Design the flag that trips the end sensors of a moving table. It hangs from the table's underside, a 9.5 mm aluminium plate, which is the datum for depth. The forked sensors have a slot 5 mm wide; their tops lie 49 mm below the datum and the slot's floor 58 mm. Above them, 36 mm down, is a cover with a slot that reaches from 2.5 mm in front of the sensors' centre line to 5 mm behind it. A carriage's side stands 18 mm behind that line. The table moves along the line at 400 mm/s. Once the home sensor is covered it must stay covered for the remaining 33 mm of travel. Annual need is 60.

The flag needs a thin edge in the sensor and a stiff body above it. A plain 2 mm strip 56 mm long would be easily bent when the table is handled, so I step it: a 4.5 mm leg down to 47 mm, then a 2 mm blade for the last 9 mm. The leg ends 2 mm above the sensors. The blade enters them by 7 mm, stays 2 mm off the slot's floor and has 1.5 mm each side. The leg is offset to the rear and also keeps 1.5 mm each side in the cover's slot.

It is 34 mm wide, so home stays covered over the last 33 mm.

The foot is 6 mm thick and takes two M4 screws 20 mm apart. I cut the flag from 17.46 mm flat 6061 bar and mill the steps; the bar's own thickness makes the foot, which ends 1.5 mm short of the carriage.

CAD program (FreeCAD, mm):

```python
"""X flag."""

import FreeCAD as App
import Part
from FreeCAD import Vector

SIDES = (-1, 1)
CLEARANCE = {3: 3.4, 4: 4.5, 5: 5.5, 6: 6.6, 8: 9}
X_FLAG_W, X_FLAG_DROP = 34, 56
FLAG_HOLE = 11
FLAG_PITCH = 20
FLAG_FOOT, FLAG_FOOT_T, FLAG_T, BLADE_T, BLADE_L = 17.462, 6, 4.5, 2, 9  # the X flag's foot stays clear of the carriage's pad

width = X_FLAG_W
drop = X_FLAG_DROP

back = -BLADE_T / 2
profile = [
    (back, 0),
    (back + FLAG_FOOT, 0),
    (back + FLAG_FOOT, -FLAG_FOOT_T),
    (back + FLAG_T, -FLAG_FOOT_T),
    (back + FLAG_T, -(drop - BLADE_L)),
    (back + BLADE_T, -(drop - BLADE_L)),
    (back + BLADE_T, -drop),
    (back, -drop),
]
points = [Vector(-width / 2, y, z) for y, z in profile]
vane = Part.Face(Part.makePolygon(points + points[:1])).extrude(Vector(width, 0, 0))

for s in SIDES:
    bottom = Vector(s * FLAG_PITCH / 2, FLAG_HOLE, -FLAG_FOOT_T)
    vane = vane.cut(Part.makeCylinder(CLEARANCE[4] / 2, FLAG_FOOT_T, bottom))

result = vane
Part.show(result)
```
